- Carries the stator and both shaft bearings of a small flooded outrunner motor in an underwater thruster.
- Datum: the mounting face, z up along the shaft.
- Mount: a pod 28 mm across inside, its floor drilled for three M2.5 screws on a 20 mm circle, at 60, 180 and 300 degrees. The floor also has an 11 mm hole in the middle, which clears the lower bush's flange, and two 3 mm water holes 9 mm from the axis, at 0 and 240 degrees.
- Stator: bore 10 mm, 18 mm long, starting at z 5, bonded on. Its 3.5 mm lead leaves sideways, centre z 6.3.
- Bearings: two flanged bushes, 5.5 mm outside with 9.5 mm flanges, pressed in from both ends; flange seats at z 0 and z 24.
- Loads: 15 N of thrust either way, 0.18 N m peak torque, 3,200 rpm.
- Sea water flows through and cools it.
- 9,000 a year.

Stator and shaft must share one axis, or the rotor's magnets run off centre. So this is a turned part: the stator's seat and the bore for both bushes are cut in one chucking. Aluminium 6061-T6 machines quickly and leads the stator's heat to the water; anodising protects it.

A 9.96 mm tube leaves a thin glue gap in the 10 mm stator. Peak torque puts 0.18 / 0.005 = 36 N on 565 mm² of glue, or 0.06 MPa. The 5.5 mm bore runs straight through, with a bush at each end for the widest support.

The flange is 27.8 mm across, to centre in the pod, and 4 mm thick, for the M2.5 threads. A 13 mm step lifts the stator to z 5. The lead's underside is at z 4.55, so it passes over the flange. Two 3 mm holes let water through.

CAD program (CadQuery, mm):

```python
"""Motor base. The mounting face, the brief's z 0, lies at z = -21 here."""

import math
import cadquery as cq

STAY_ANGLES = (60, 180, 300)
BASE_Z, BASE_D, BASE_T, BASE_STEP_D, BASE_TUBE_D, BASE_TOP, BASE_SCREW_R = -21, 27.8, 4, 13, 9.96, 3, 10
FLUSH_D, FLUSH_R, FLUSH_ANGLES = 3, 9, (0, 240)
STATOR_Z = -16
BUSH_D = 5.5


def sin(angle):
    return math.sin(math.radians(angle))


def cos(angle):
    return math.cos(math.radians(angle))


def polar(radius, angles):
    return [(radius * cos(a), radius * sin(a)) for a in angles]


def turned(outline):
    """A solid of revolution about z from its (radius, z) outline."""
    return cq.Workplane("XZ").polyline(outline).close().revolve(360, (0, 0), (0, 1))


def motor_base_outline():
    """From the tube's end to the mounting face."""
    tube, flange = BASE_TUBE_D / 2, BASE_D / 2
    return [(tube - 0.3, BASE_TOP), (tube, BASE_TOP - 0.3), (tube, STATOR_Z), (BASE_STEP_D / 2, STATOR_Z), (BASE_STEP_D / 2, BASE_Z + BASE_T),
            (flange - 0.3, BASE_Z + BASE_T), (flange, BASE_Z + BASE_T - 0.3), (flange, BASE_Z + 0.3), (flange - 0.3, BASE_Z)]


bore = BUSH_D / 2
base = (
    turned([(bore, BASE_TOP - 0.3), (bore + 0.3, BASE_TOP), *motor_base_outline(), (bore + 0.3, BASE_Z), (bore, BASE_Z + 0.3)])
    .copyWorkplane(cq.Workplane("XY", origin=(0, 0, BASE_TOP)))
    .pushPoints(polar(BASE_SCREW_R, STAY_ANGLES))
    .hole(2.5)
    .pushPoints(polar(FLUSH_R, FLUSH_ANGLES))
    .hole(FLUSH_D)
)

result = base
```
